Design the hub-side half of a drone arm's folding joint, 1,200 a year. The datum is the joint face on the arm's axis. A 30 mm tube with a 27.6 mm bore comes from the hub and ends 30 mm inboard. The pivot is level, 10 mm below the axis: a 6 mm pin that passes a 10.8 mm tongue, turns to M5 7.5 mm to one side of the middle, and has a 9.45 mm head on the other. Springs and washers fill a 12 mm gap around the tongue. The arm folds down 90°, where the tongue's flat heel, 8.3 mm from the pivot, must find a stop. A locking sleeve with a 40 x 3 mm stub trapezoidal thread, 38.2 mm across its crests, reaches 21 mm inboard. Three leads up to 4 mm thick pass side by side, 5 mm above the axis. Thrust brings 98 N and 36.8 N m.

Thread, socket and face share one axis, so the piece is turned from 7075 bar and the fork is milled afterwards.

Two ears stand 8 mm out of the face on either side of a 12 mm fork. One is bored 9.5 mm for the pin's head, the other 6 mm and then M5. The fork's floor lies 8.3 mm behind the pivot and meets the tongue's heel at 90°. Only 1.7 mm of metal is left there, so a folded arm isn't a handle.

The thread's band is hollowed to 34.5 mm to save weight. Behind it, at the step to the 33 mm socket, 98 × 0.407 = 39.9 N m gives about 36 MPa. Above the pivot a chamfered way stays open for the leads.

The tube sits 37 mm deep in a 30.05 mm bore, against a shoulder. A 1.5 mm slit with an M3 lug below squeezes it, and a rivet in a 4.1 mm hole keeps it from turning.

CAD program (build123d, mm):

```python
"""Inner hinge."""

import math
from build123d import *

def sind(angle):
    return math.sin(math.radians(angle))


def cosd(angle):
    return math.cos(math.radians(angle))


def tand(angle):
    return math.tan(math.radians(angle))


M3, M3_CLEAR, M3_SEAT = 3, 3.4, 6
LEAD_IN = 0.4
ARM_D = 30
INNER_WALL = 1.2
ARM_BORE = ARM_D - 2 * INNER_WALL
TUBE_FIT = 0.05
LUG_W, LUG_R, LUG_OUT, LUG_BLEND, LUG_ROOT = 12, 4, 3.5, 5.5, 3.2
LUG_SEAT_Y, LUG_KEEL = 4, 0.2
SLIT_W, SLIT_SAW_D, SLIT_PAST = 1.5, 40, 1.5
SOCKET_D = 33
INNER_L, THREAD_FROM, WEB = 67, 32, 10
INNER_SEAT, CHAMBER, CHAMBER_D = 30, (-28, -WEB), 34.5  # the tube ends on a shoulder, and the thread's band is hollow
THREAD_D = 40
THREAD_PITCH = 3
THREAD_ROOT = 38
THREAD_TIP, THREAD_ANGLE, SPIGOT_D = 1.3, 30, 37.8
INNER_WAY = 0
WAY_CORNER = 4.5
WAY_EDGE = 0.8
PIN_Z, KNUCKLE_R = -10, 8
FORK_W, FORK_DEPTH, FORK_LEAD_IN = 12, 8.3, 1  # the tongue's flat heel lies on the fork's floor when the arm is folded
PIN_D = 6
PIN_HEAD_D = 9.5
PIN_SEAT = -7.5
PIN_THREAD = 5
INNER_RIVET = (4, 8.4, 0.6, 1.7)
RIVET_PLAY = 0.1
INNER_RIVET_X, INNER_RIVET_ROLL = -44, 30


def rod(d, start, end, y=0, z=0):
    """A cylinder along X."""
    return Solid.make_cylinder(d / 2, end - start, Plane((start, y, z), z_dir=(1, 0, 0)))


def cross_rod(d, x, z, start, end):
    """A cylinder along Y."""
    return Solid.make_cylinder(d / 2, end - start, Plane((x, start, z), z_dir=(0, 1, 0)))


def turned(points, axis=Axis.X):
    """A profile of (length, diameter) points, revolved about X or Z."""
    outline = [(at, 0, d / 2) if axis == Axis.X else (d / 2, 0, at) for at, d in points]
    return Solid.revolve(Face(Wire.make_polygon(outline)), 360, axis)


def mouth(d, x, way):
    """The lead-in of a bore along X that opens at x and runs that way."""
    return turned([(x, 0), (x, d + 2 * LEAD_IN), (x + way * LEAD_IN, d), (x + way * LEAD_IN, 0)])


def pinch_z(d):
    return -d / 2 - LUG_OUT


def pinch_section(d, bar_w=0, bar_to=0):
    """A socket of outside diameter d with its lug below, and perhaps a bar above, seen along X."""
    with BuildSketch() as section:
        Circle(d / 2)
        Rectangle(LUG_W, LUG_R - pinch_z(d), align=(Align.CENTER, Align.MAX))
        if bar_w:
            Rectangle(bar_w, bar_to, align=(Align.CENTER, Align.MIN))
        fillet([v for v in section.vertices() if abs(math.hypot(v.X, v.Y) - d / 2) < 0.01 and abs(v.Y) > 1], LUG_BLEND)
    return section.sketch


def lug_outline(d, x, start, end):
    """What stays of a socket from start to end, seen along Y, when its lug is cut back to one ear at x."""
    keel = -d / 2 - LUG_KEEL
    with BuildSketch() as outline:
        with Locations((start, keel)):
            Rectangle(end - start, 60, align=(Align.MIN, Align.MIN))
        with Locations((x, pinch_z(d))):
            Circle(LUG_R)
            Rectangle(2 * LUG_R, LUG_OUT, align=(Align.CENTER, Align.MIN))
        roots = [v for v in outline.vertices() if abs(v.Y - keel) < 0.01 and start + 0.1 < v.X < end - 0.1]
        if roots:
            fillet(roots, LUG_ROOT)
    return outline.sketch


def slit_saw_z(bore):
    return -bore / 2 + SLIT_PAST - SLIT_SAW_D / 2


def pinch_cuts(d, bore, screws, start, end):
    """The slit that a saw leaves between start and end, and each pinch screw's seat, clearance hole and M3 thread."""
    with BuildPart(mode=Mode.PRIVATE) as cuts:
        with BuildSketch(Plane.XZ):
            with Locations(((start + end) / 2, slit_saw_z(bore))):
                SlotCenterToCenter(end - start, SLIT_SAW_D)
        extrude(amount=SLIT_W / 2, both=True)
        for x in screws:
            add([cross_rod(M3_SEAT, x, pinch_z(d), LUG_SEAT_Y, d), cross_rod(M3_CLEAR, x, pinch_z(d), 0, d), cross_rod(M3, x, pinch_z(d), -d, 0)])
    return cuts.part


INNER_RIVET_WAY = (0, sind(INNER_RIVET_ROLL), -cosd(INNER_RIVET_ROLL))
INNER_RIVET_HOLE = INNER_RIVET[0] + RIVET_PLAY
INNER_RIVET_SEAT = Plane((INNER_RIVET_X, 0, 0), x_dir=(1, 0, 0), z_dir=INNER_RIVET_WAY).offset(SOCKET_D / 2)
INNER_PINCH_X = -INNER_L + LUG_R
INNER_SLIT = (-INNER_L - 20, -INNER_L + 14)


def wire_way(floor):
    """The tube's bore, less the segment that carries the hinge."""
    with BuildSketch() as way:
        Circle(ARM_BORE / 2)
        with Locations((0, floor)):
            Rectangle(ARM_D, ARM_D, align=(Align.CENTER, Align.MAX), mode=Mode.SUBTRACT)
        fillet([v for v in way.vertices() if abs(v.Y - floor) < 0.01], WAY_CORNER)
    return way.sketch


def flared_way(floor, side):
    """The wires' way through the hinge half on that side of the joint face, with its chamfered rim."""
    with BuildPart(mode=Mode.PRIVATE) as way:
        section = Plane.YZ.offset(side * WAY_EDGE) * wire_way(floor)
        extrude(section, side * (WEB + 1))
        extrude(section, -side * WAY_EDGE, taper=-45)
    return way.part


def knuckle():
    """The round that stands half out of a joint face, whichever way the face looks."""
    with BuildPart(mode=Mode.PRIVATE) as rib:
        add(cross_rod(2 * KNUCKLE_R, 0, PIN_Z, -SPIGOT_D / 2, SPIGOT_D / 2))
        add(rod(SPIGOT_D, -KNUCKLE_R - 1, KNUCKLE_R + 1), mode=Mode.INTERSECT)
    return rib.part


MALE_GROOVE_X = -THREAD_FROM - THREAD_PITCH / 2


def thread_groove(x, floor_d, depth, turns):
    """Right-hand turns of the groove about X, from x on; depth runs outward from its floor if positive."""
    half, flare = THREAD_TIP / 2, abs(depth) * tand(THREAD_ANGLE / 2)
    r = floor_d / 2
    section = Face(Wire.make_polygon([(r, 0, -half), (r, 0, half), (r + depth, 0, half + flare), (r + depth, 0, -half - flare)]))
    turn = Solid.sweep(section, Edge.make_helix(THREAD_PITCH, THREAD_PITCH, r), is_frenet=True)
    return [Plane((x + k * THREAD_PITCH, 0, 0), x_dir=(0, 0, 1), z_dir=(1, 0, 0)) * turn for k in range(turns)]


INNER_NOSE = [(0, SPIGOT_D), (-WEB, SPIGOT_D), (-WEB - (THREAD_D - SPIGOT_D) / 2, THREAD_D), (-THREAD_FROM, THREAD_D)]

with BuildPart() as half:
    add(turned([(0, 0), *INNER_NOSE, (-THREAD_FROM, SOCKET_D), (-INNER_L, SOCKET_D), (-INNER_L, 0)]))
    for turn in thread_groove(MALE_GROOVE_X, THREAD_ROOT, 1.3, 8):
        add(turn, mode=Mode.SUBTRACT)
    add(knuckle())
    with BuildPart():
        extrude(Plane.YZ.offset(-INNER_L) * pinch_section(SOCKET_D), 2 * LUG_R)
        extrude(Plane.XZ * lug_outline(SOCKET_D, INNER_PINCH_X, -INNER_L, -INNER_L + 2 * LUG_R), SOCKET_D, both=True, mode=Mode.INTERSECT)
    add([rod(ARM_D + TUBE_FIT, -INNER_L, -INNER_SEAT), mouth(ARM_D + TUBE_FIT, -INNER_L, 1)], mode=Mode.SUBTRACT)
    add([rod(ARM_BORE, -INNER_SEAT, CHAMBER[0]), rod(CHAMBER_D, *CHAMBER)], mode=Mode.SUBTRACT)
    add(flared_way(INNER_WAY, -1), mode=Mode.SUBTRACT)
    with BuildSketch(Plane.XY.offset(INNER_WAY + 1)):
        flank = [(-FORK_DEPTH, FORK_W / 2), (KNUCKLE_R - FORK_LEAD_IN, FORK_W / 2), (KNUCKLE_R + FORK_LEAD_IN, FORK_W / 2 + 2 * FORK_LEAD_IN)]
        Polygon(*[(x, -y) for x, y in flank], *reversed(flank), align=None)
    extrude(amount=-SPIGOT_D, mode=Mode.SUBTRACT)
    add([cross_rod(PIN_HEAD_D, 0, PIN_Z, 0, SPIGOT_D), cross_rod(PIN_D, 0, PIN_Z, PIN_SEAT, 0), cross_rod(PIN_THREAD, 0, PIN_Z, -SPIGOT_D, PIN_SEAT)], mode=Mode.SUBTRACT)
    with Locations(INNER_RIVET_SEAT):
        Cylinder(INNER_RIVET_HOLE / 2, ARM_D / 2, mode=Mode.SUBTRACT)
    add(pinch_cuts(SOCKET_D, ARM_D, [INNER_PINCH_X], *INNER_SLIT), mode=Mode.SUBTRACT)

result = half.part
```
